- The crosspiece of a lift's forks: it joins two tines to the upright post that hangs on the mast.
- Datum: the post's front face, on its centre line. The post is steel tube, 120 wide, with a 5 mm wall. Two ribs inside it back the top and bottom of a zone 60 mm high.
- The tines are steel tube, 60 high and 30 wide, level with that zone. Their inner faces stand 260 mm either side of the centre line, and they run past the datum to the rear.
- Load: 4,450 N, 610 mm ahead of this part's front face. It normally rests on both tines, but may rest on one.
- Loads are pushed back against the part. Rain and knocks; 1,500 a year.

A load on one tine twists this part far more than it bends it, so a closed tube is the right section. It is 60 × 40 × 6 in S355, sawn square to 520 mm, welded all round to post and tines, and powder coated.

The 60 mm height matches the tines and puts the top and bottom walls in line with the post's ribs, which take their push and pull.

With everything on one tine, the torque is 4,450 × 630 = 2.8 kN m, about 130 MPa of shear. Bending at the post's edge adds about 75 MPa. Together that is about 240 MPa equivalent, against 355. A 4 mm wall would reach about 320 and leave little for the welds.

The tines' rounded edges leave grooves at the top and bottom of each joint. The welder must fill them, since the joint needs its full outline.

The model, in FreeCAD:

```python
"""Fork back. The origin is the tube's centre, 20 mm ahead of the post's front face; x runs across the lift, z up."""

import FreeCAD as App
import Part
from FreeCAD import Vector

FORK_W = 580
TINE_W = 30
TINE_H = 60
FORK_BACK_W = 40
FORK_BACK_WALL = 6

w = FORK_BACK_W
h = TINE_H
wall = FORK_BACK_WALL
length = FORK_W - 2 * TINE_W


def rounded_bar(width, height, radius):
    bar = Part.makeBox(length, width, height, Vector(-length / 2, -width / 2, -height / 2))
    long_edges = [e for e in bar.Edges if abs(e.Vertexes[0].X - e.Vertexes[1].X) > length / 2]
    return bar.makeFillet(radius, long_edges)


bore = rounded_bar(w - 2 * wall, h - 2 * wall, wall)
tube = rounded_bar(w, h, 2 * wall).cut(bore)

result = tube
Part.show(result)
```
